- Finger grip for the latch of a folding drone arm. Two of them, one on each end of a cross pin, are pulled together.
- It seats on the end of a 4 mm pin that has an M2.5 thread. The pin end stands 0.2 mm outside a wall with a 4.1 mm slot, and the grip keeps the pin from sliding out endways.
- The pull is sideways, square to the pin: up to 10 N on each grip.
- Plates lie 14.5 mm below and 13.5 mm above the pin's axis. Fingers must get in between.
- The user should see at once where to pull.
- Nothing sharp may stand out. Outdoor use.
- 4,000 a year.

Fingers need room more than the grip needs strength. At 8.5 mm in diameter it leaves over 9 mm to the plate above and 10 mm to the one below, yet it is twice as wide as the slot and can't pass through it.

It is 8.5 mm long, with a rounded waist of 6.4 mm where the finger hooks in for the sideways pull. The waist sits 3 mm from the seat, close to the wall, which keeps the bending on the screw small.

A 2.8 mm hole takes an M2.5 screw. The outer end has a recess 5.5 mm wide and 4 mm deep, so the screw's head lies below the surface. About 0.9 mm of wall remains between recess and waist.

The shape is round throughout, so it is turned from 6061-T6 bar. Red anodising marks the place to pull and protects the metal. The outer edges of both ends are chamfered 0.3 mm. The two rims of the waist, where the finger presses, and the mouth of the recess would come off the lathe sharp, which the brief forbids: they are chamfered 0.2 mm.

The part in FreeCAD (millimetres):

```python
"""Latch knob."""

import FreeCAD as App
import Part
from FreeCAD import Vector

CLEAR_D = 2.8
LEAD_IN = 0.3
KNOB_EDGE = 0.2  # breaks the rims of the waist and the mouth of the recess
KNOB_D, KNOB_L, KNOB_RECESS_D, KNOB_RECESS = 8.5, 8.5, 5.5, 4
WAIST_AT, WAIST_D, WAIST_R = 3, 6.4, 2


def circles(shape, radius):
    return [e for e in shape.Edges
            if isinstance(e.Curve, Part.Circle) and abs(e.Curve.Radius - radius) < 1e-4]


knob = Part.makeCylinder(KNOB_D / 2, KNOB_L)
knob = knob.makeChamfer(LEAD_IN, circles(knob, KNOB_D / 2))
knob = knob.cut(Part.makeTorus(WAIST_D / 2 + WAIST_R, WAIST_R, Vector(0, 0, WAIST_AT)))
knob = knob.cut(Part.makeCylinder(CLEAR_D / 2, KNOB_L))
knob = knob.cut(Part.makeCylinder(KNOB_RECESS_D / 2, KNOB_RECESS, Vector(0, 0, KNOB_L - KNOB_RECESS)))

waist = [e for e in circles(knob, KNOB_D / 2) if abs(e.Curve.Center.z - WAIST_AT) < WAIST_R]
mouth = [e for e in circles(knob, KNOB_RECESS_D / 2) if abs(e.Curve.Center.z - KNOB_L) < 1e-4]
knob = knob.makeChamfer(KNOB_EDGE, waist + mouth)

result = knob
Part.show(result)
```
